- Grips a clamp's bar when pushed, carries it along, then slides back freely for the next stroke.
- Datum: the bar's middle; up is toward the push.
- Bar: drawn steel, 19 mm high (h11) and 6 mm thick, corners rounded 1 mm, tempered, dry. Friction may be as low as 0.12.
- Push: up to 1,870 N from a rounded plastic nose, 24 mm above the middle.
- Return: a coil spring round the bar, 24 mm across, presses on the other face with 20 to 26 N. A fixed stop 8 mm below the middle meets the pushed face.
- Any movement before it grips is taken from a 4.8 mm stroke.
- Room: 25 mm wide, from 16.5 mm below the middle to 25.7 mm above.
- 5,000 clampings, several strokes each; 20,000 pieces a year.

A slotted plate that leans until two edges bite needs no teeth on the bar. It locks if the push acts further out than the edge spacing divided by twice the friction.

At 4 mm thick with a 19.2 mm slot, the plate bites at 2.6° and its edges are 4.9 mm apart. It therefore locks from 4.9 / 48 = 0.10. On the lowest bar that rises to about 0.115, and to 0.12 at the end of the stroke, so there is nothing to spare. A looser slot would lose more stroke.

Each edge may see up to 1,870 × 24 / 4.9, about 9 kN. So the plate is C45, blanked and broached soft, then hardened to 54 HRC. The broach leaves clean edges and nothing dulls them afterwards.

The slot is 6.4 mm wide, with 1.2 mm corners that clear the bar's. The plate is 24 mm wide, to seat the spring, and reaches 25.3 mm up, just past the nose's line of push.

The part in FreeCAD (millimetres):

```python
"""Drive plate."""

import FreeCAD as App
import Part
from FreeCAD import Vector

PLAY = 0.2
BAR_H = 19
BAR_R = 1
BAR_T = 6
PLATE_T = 4
DRIVE_W = 24
SLOT_H, SLOT_W, SLOT_R = BAR_H + 0.2, BAR_T + 0.4, BAR_R + PLAY  # the slot's height +0.05, the bar's h11
LOAD_Y = 24
TOP_Y, TOP_R = LOAD_Y + 1.3, 3
BOTTOM_Y, BOTTOM_R = -14.5, 6


def upright_edges(shape):
    return [e for e in shape.Edges if abs(e.CenterOfMass.z - PLATE_T / 2) < 1e-6]


slot = Part.makeBox(SLOT_W, SLOT_H, PLATE_T, Vector(-SLOT_W / 2, -SLOT_H / 2, 0))
slot = slot.makeFillet(SLOT_R, upright_edges(slot))

plate = Part.makeBox(DRIVE_W, TOP_Y - BOTTOM_Y, PLATE_T, Vector(-DRIVE_W / 2, BOTTOM_Y, 0))
plate = plate.makeFillet(TOP_R, [e for e in upright_edges(plate) if e.CenterOfMass.y > 0])
plate = plate.makeFillet(BOTTOM_R, [e for e in upright_edges(plate) if e.CenterOfMass.y < 0])
plate = plate.cut(slot)

result = plate
Part.show(result)
```
